Target boards are clamped to a cast aluminium holder by a hand knob with an M10 stainless stud. The knob is worked at every board change, often with grit on the stud. The casting needs a durable thread for it.

What is known:

- the holder has a round boss, 30 mm across at its flat front face, which can be bored to suit up to 26 mm deep;
- the stud comes from the rear and pulls the thread rearwards, into the boss, with about 2.5 kN;
- the thread must not turn in the boss, or drop out when the stud is removed;
- it is used outdoors in wet weather.

One per unit, 300 units a year.

Gritty M10 threads cut straight into cast aluminium would wear out, so the thread goes into a separate bush of 303 stainless, turned from bar. The stud is stainless too, and two such threads can gall and seize, the sooner with grit between them. So the stud needs anti-seize paste from the start, and must be brushed clean and pasted again whenever it is gritty or dry.

The pull is rearwards, so the bush enters from the front and has a head there. Clamping then seats it harder and never draws it out. The head is 24 mm across and 2 mm thick. On a 16 mm bore with a 0.5 mm chamfer it bears on about 225 mm², so 2.5 kN gives 11 MPa on the casting.

The shank is 16.05 mm, a press fit in that bore, which stops it turning or dropping out. It leaves 7 mm of boss all round. At 25 mm it stops 1 mm short of the bore's end, so the head always seats first. The thread runs the whole 27 mm. A chamfer at the tip starts the press.

The part in FreeCAD (millimetres):

```python
"""Holder insert."""

import FreeCAD as App
import Part
from FreeCAD import Vector

LEAD = 0.5  # lead-in chamfer
INSERT_D, INSERT_L, INSERT_HEAD = 16, 25, (24, 2)


def turned(*profile):
    points = [Vector(x, 0, z) for x, z in profile]
    face = Part.Face(Part.makePolygon(points + points[:1]))
    return face.revolve(Vector(0, 0, 0), Vector(0, 0, 1), 360)


r, (head, thick) = INSERT_D / 2 + 0.025, INSERT_HEAD
result = turned(
    (5, thick),
    (head / 2 - LEAD, thick),
    (head / 2, thick - LEAD),
    (head / 2, 0),
    (r, 0),
    (r, 1 - INSERT_L),
    (r - LEAD, -INSERT_L),
    (5, -INSERT_L),
)
Part.show(result)
```
